A serving robot's battery stands on two narrow supports above its motors. The cradle keeps it from sliding, and the battery must lift out upward once its two hold-down straps are off.

Datum: the battery's middle, on top of the supports; x is along the battery.
- Battery: any case up to 197 x 132 mm, 4.3 kg.
- Supports: tops 24 mm wide, centred at x = ±40, reaching to y = ±85.5. M4 threads at (±40, ±77.5).
- Straps: 24 mm wide, in line with the supports. Their legs stand close against the battery's long sides, and their feet, 16 mm long, share the supports' screws.
- Sideways load: 42 N, as when the robot bumps a door frame.
- Workshop: printers that hold 250 mm each way, a sheet router, a small lathe and a mill.
- Volume: 12 a year.

The pocket is 198 x 133 mm, so the largest case has 0.5 mm of room on each side. Walls 4 mm thick rise to 28 mm and hold it low down, with a 1 mm chamfer to guide it in.

The straps need the long sides, so I open those walls over the middle 138 mm. What remains is a wall at each end that turns both corners, and this still stops the battery in every direction.

Four tabs, 24 mm wide, reach out to the supports' screws. Each strap foot lies on a tab, and one screw clamps both.

The 4 mm floor is open in the middle, 148 x 89 mm, and the battery rests on a rim 22 to 25 mm wide. Printed floor down in PETG, the whole piece measures 206 x 171 mm and fits the printer.

CAD program (OpenSCAD, mm):

```openscad
// Battery cradle.

$fn = 96;
eps = 0.01;

M4_CLEAR = 4.5;
BATTERY = [197, 132, 160];       // BCI group U1 at its longest and widest, over the driven axle
CRADLE_FLOOR = 4;
BATTERY_STRAP_X = 40;
BATTERY_ROOM = [BATTERY[0] + 1, BATTERY[1] + 1];
STRAP_THICK = 3;
STRAP_WIDE = 24;
STRAP_FOOT = 16;
BATTERY_FEET = BATTERY_ROOM[1] / 2 + STRAP_THICK + STRAP_FOOT / 2;

wide = BATTERY_ROOM[0];
long = BATTERY_ROOM[1];
high = 28;
wall = 4;
pocket_corner = 1.5;
lead_in = 1;

module rounded(wide, high, corner) {
    offset(r = corner)
        square([wide - 2 * corner, high - 2 * corner], center = true);
}

// Rectangles with round corners, extruded from z0 to z1.
module block(wide, high, corner, z0, z1) {
    translate([0, 0, z0])
        linear_extrude(z1 - z0)
            rounded(wide, high, corner);
}

// The battery's room, with a chamfer around its mouth.
module pocket() {
    block(wide, long, pocket_corner, CRADLE_FLOOR, high + eps);
    hull() {
        block(wide, long, pocket_corner, high - lead_in, high);
        block(wide + 2 * lead_in, long + 2 * lead_in, pocket_corner + lead_in, high, high + eps);
    }
}

module tray() {
    difference() {
        block(wide + 2 * wall, long + 2 * wall, 8, 0, high);
        pocket();
        // Open the long sides between the end walls.
        translate([-(wide - 60) / 2, -long / 2 - wall - 1, CRADLE_FLOOR])
            cube([wide - 60, long + 2 * wall + 2, high]);
    }
}

difference() {
    union() {
        tray();
        for (x = [BATTERY_STRAP_X, -BATTERY_STRAP_X])
            translate([x, 0, 0])
                block(STRAP_WIDE, 2 * (BATTERY_FEET + STRAP_FOOT / 2), 4, 0, CRADLE_FLOOR);
    }
    block(wide - 50, long - 44, 10, -eps, CRADLE_FLOOR + eps);
    for (x = [BATTERY_STRAP_X, -BATTERY_STRAP_X], y = [BATTERY_FEET, -BATTERY_FEET])
        translate([x, y, -eps])
            cylinder(d = M4_CLEAR, h = CRADLE_FLOOR + 2 * eps);
}
```
